The load surface of a hand trolley lies inside a steel rim and must finish level with it, so that boxes can be dragged off. Datum: the trolley's centre and the rim's top.

- Inside the rim: 1192 x 692 mm, subject to welding tolerance.
- Steel beams support it 12 mm below the rim. The largest clear span between them is 286 mm.
- Round steel sockets, 31.7 mm in diameter, stand at 580 mm lengthwise and 330 mm sideways in all four corners, up to rim level. Weld beads join them to the rim.
- M6 countersunk screws with 13.4 mm heads hold it down at 400 and 250 mm, into the beams.
- Payload: 500 kg, evenly spread.
- Mass: 8 kg at most.
- Indoor use with occasional damp cleaning; 2,000 a year.

At 8 kg a steel sheet of this size could be only about 1.2 mm thick, and it would dish between the beams. Plywood 12 mm thick weighs about 6.7 kg and fills the height. The payload is 0.006 N/mm², so a strip over the 286 mm span sags about 0.5 mm.

The board is 1188 x 688 mm, which leaves 2 mm all round for the welded rim's tolerance. Each corner is notched with a 19 mm radius about the socket's axis, then square out to both edges. That gives 3 mm round the socket and keeps the board off the weld beads. The rounded inside corner also suits a router cutter.

The four screw holes are 6.6 mm, countersunk to 13.5 mm so the heads sit flush. Everything is cut from film-faced board on a CNC router, and the cut edges are sealed afterwards, because bare plywood soaks up water.

The model, in CadQuery:

```python
"""Deck."""

import cadquery as cq

LENGTH, WIDTH = 1200, 700
RAIL_T = 4
CROSS_X = 400  # cross members lie under the deck screws
SOCKET_HOLE = 32
SOCKET_IN = RAIL_T + SOCKET_HOLE / 2
SOCKET_X, SOCKET_Y = LENGTH / 2 - SOCKET_IN, WIDTH / 2 - SOCKET_IN
DECK_T, DECK_GAP = 12, 2  # the gap takes up the welded frame's tolerance
DECK_L, DECK_W = LENGTH - 2 * (RAIL_T + DECK_GAP), WIDTH - 2 * (RAIL_T + DECK_GAP)
NOTCH_R = 19  # round a socket and square to both rails, clear of the welds
SCREW_Y, SCREW_HOLE = 250, 6.6
SINK_D = 13.5  # takes an ISO 10642 M6 head
CORNERS = [(-1, -1), (-1, 1), (1, -1), (1, 1)]
DECK_SCREWS = [(i * CROSS_X, j * SCREW_Y) for i, j in CORNERS]

notches = (
    cq.Workplane("XY")
    .rarray(DECK_L, DECK_W, 2, 2)
    .rect(DECK_L - 2 * (SOCKET_X - NOTCH_R), DECK_W - 2 * (SOCKET_Y - NOTCH_R))
    .extrude(-DECK_T)
    .edges("|Z")
    .fillet(NOTCH_R)
)

deck = (
    cq.Workplane("XY")
    .rect(DECK_L, DECK_W)
    .extrude(-DECK_T)
    .cut(notches)
    .pushPoints(DECK_SCREWS)
    .cskHole(SCREW_HOLE, SINK_D, 90)
)

result = deck
```
